- Main member of a jib crane's outer arm. It turns a full circle by hand on an upright shaft and carries a hoist at its tip.
- Datum: the shaft's axis, and the shoulder where the shaft steps from 70 mm to a 60 mm stub, 10 mm long, at its lower end. The shaft enters from above and is joined to the arm for good; the stub's end must show below.
- Above: a fixed collar, 95 mm over the shoulder. An 8 mm dust ring lies on the arm and must not touch it.
- Tip: an 8 mm eye plate, 82 mm wide, mid-plane at 1041 mm, top edge 81 mm above the shoulder. Tail: an 82 mm square plate. Both close the ends.
- Room: folded, the arm must stay within 1058 mm of the axis.
- Load: 1557 N down at 1041 mm, at no more than half of yield. The whole crane may sag 20 mm under 1112 N.
- Indoors, with grinding dust and oil mist. 300 a year.

A 90 × 90 × 5 square tube in S355 is sawn to 1092 mm and its shaft holes are milled. No tooling is needed for 300 a year.

The shaft sets the width. Its 70.3 hole fits the 75 flat between the tube's round corners; an 80 tube with the same corners has only 65. The lower hole is 60.3, so the shaft's shoulder lands on the bottom wall and sets the height for welding. The 5 wall leaves 5 of stub showing for the lower weld, and the dust ring clears the collar by 2.

With its own weight the arm brings 1.7 kN m to the shaft. Ignoring the shaft that fills the holes, the cut section sees 1.7 million / 16,700 = 102 MPa, against a limit of 177. Sag is 1112 × 1041³ / (3 × 210,000 × 1.97 million) = 1.0 mm.

The tip ends at 1037, which centres the eye plate on 1041. The tail runs 55 past the axis, leaving about 20 of wall beyond the upper hole. A 6 mm vent underneath lets hot air out as the last weld closes the tube.

The model, in CadQuery:

```python
"""Arm. The origin is on the shaft's axis at the tube's mid-height, 40 above the shaft's shoulder; the tip points to -X."""

import cadquery as cq

ARM_REACH = 1041
ARM = 90
WALL = 5
CORNER = 7.5  # corner radius of the tubes
PLATE = 8
TAIL = 55
FIT_UP = 0.3  # play of a round piece that is welded into a hole
VENT, VENT_X = 6, 100
SHAFT_D = 70
STUB_D = 60
ARM_TIP = ARM_REACH - PLATE / 2


def box_tube(w, h, plane, length):
    outer = plane.rect(w, h).extrude(length).edges("|X").fillet(CORNER)
    inner = (
        plane.rect(w - 2 * WALL, h - 2 * WALL)
        .extrude(length)
        .edges("|X")
        .fillet(CORNER - WALL)
    )
    return outer.cut(inner)


arm = box_tube(ARM, ARM, cq.Workplane("YZ", origin=(-ARM_TIP, 0, 0)), ARM_TIP + TAIL)
arm = arm.cut(cq.Workplane("XY").circle((SHAFT_D + FIT_UP) / 2).extrude(ARM))
arm = arm.cut(cq.Workplane("XY").circle((STUB_D + FIT_UP) / 2).extrude(-ARM))
arm = arm.cut(cq.Workplane("XY").center(-VENT_X, 0).circle(VENT / 2).extrude(-ARM))

result = arm
```
